A servo motor drives its machine through an HTD 5M belt, 15 mm wide, on 20 teeth. Design the toothed wheel; 6,000 a year.

It sits on a 13.98 mm shaft with a round-ended key 5 mm wide and 14 mm long, which starts 6 mm from the shaft's shoulder and whose top is 9 mm from the axis. The shaft end is 30 mm long. A spacer and a 1 mm guide disc take the first 4.5 mm. Another 1 mm disc and the nut follow your part, and the nut needs at least 6 mm of thread. The belt must have some side play between the discs.

Torque is 2.2 Nm continuous and 8 Nm at peak, in both directions, at up to 6,000 rpm. The belt pulls with 350 N. Dusty workshop air.

Teeth, bore and keyway all run straight through, which is the shape that a powder press makes in one stroke. At this volume sintered steel saves hobbing and broaching; only the bore is reamed.

Twenty teeth at 5 mm give a pitch diameter of 31.8 mm and an outside of 30.7 mm. The grooves are 2.15 mm deep. The body is 17.5 mm long, so the 15 mm belt has 2.5 mm of play and the nut keeps 7 mm of thread.

The bore is 14 mm with a 0.5 mm lead-in at one end. The keyway is 5 mm wide and reaches 9.3 mm from the axis, 0.3 mm above the key. It lies under a groove, where 3.9 mm of metal remains; the thinnest wall is 3.6 mm, from the keyway's corners to the grooves on either side.

At 8 Nm the key takes 8 / 0.007 = 1,143 N. Over about 9 × 2.4 mm of flat side, that is 53 N/mm².

CAD program (CadQuery, mm):

```python
"""Pulley. z = 0 is the nut's end, and z runs toward the motor, where the bore has its lead-in."""

from math import sqrt
import cadquery as cq

END_D = 14
KEY_W = 5
KEYWAY_TOP = 9.3
LEAD_IN = 0.5
TEETH = 20
PULLEY_D = 30.7
PULLEY_W = 17.5
GROOVE_W, GROOVE_FLOOR_W, GROOVE_R, GROOVE_DEPTH, TOOTH_TIP_R = 3.1, 2.7, 1.4, 2.15, 0.4


def pulley_groove():
    """One groove of HTD 5M form, as long as the pulley."""
    mouth = (sqrt(PULLEY_D ** 2 - GROOVE_W ** 2) / 2 + 0.02, GROOVE_W / 2)
    side = [(PULLEY_D / 2 - GROOVE_DEPTH, GROOVE_FLOOR_W / 2), mouth, (mouth[0], mouth[1] + 0.6), (mouth[0] + 1, mouth[1] + 0.6)]
    corners = [(x, -y) for x, y in side[::-1]] + side
    tips = cq.selectors.BoxSelector((mouth[0] - 0.1, -mouth[1] - 0.1, -1), (mouth[0] + 0.1, mouth[1] + 0.1, 1))
    groove = (
        cq.Sketch()
        .polygon(corners + corners[:1])
        .vertices("<X")
        .fillet(GROOVE_R)
        .reset()
        .vertices(tips)
        .fillet(TOOTH_TIP_R)
        .reset()
    )
    return cq.Workplane("XY").placeSketch(groove).extrude(PULLEY_W)


groove = pulley_groove().val()
keyway = cq.Workplane("XY").box(KEY_W, KEYWAY_TOP, PULLEY_W, centered=(True, False, False))

pulley = (
    cq.Workplane("XY")
    .circle(PULLEY_D / 2)
    .circle(END_D / 2)
    .extrude(PULLEY_W)
    .faces(">Z")
    .edges(cq.selectors.RadiusNthSelector(0))
    .chamfer(LEAD_IN)
)
for i in range(TEETH):
    pulley = pulley.cut(cq.Workplane(obj=groove.rotate((0, 0, 0), (0, 0, 1), i * 360 / TEETH)))

result = pulley.cut(keyway)
```
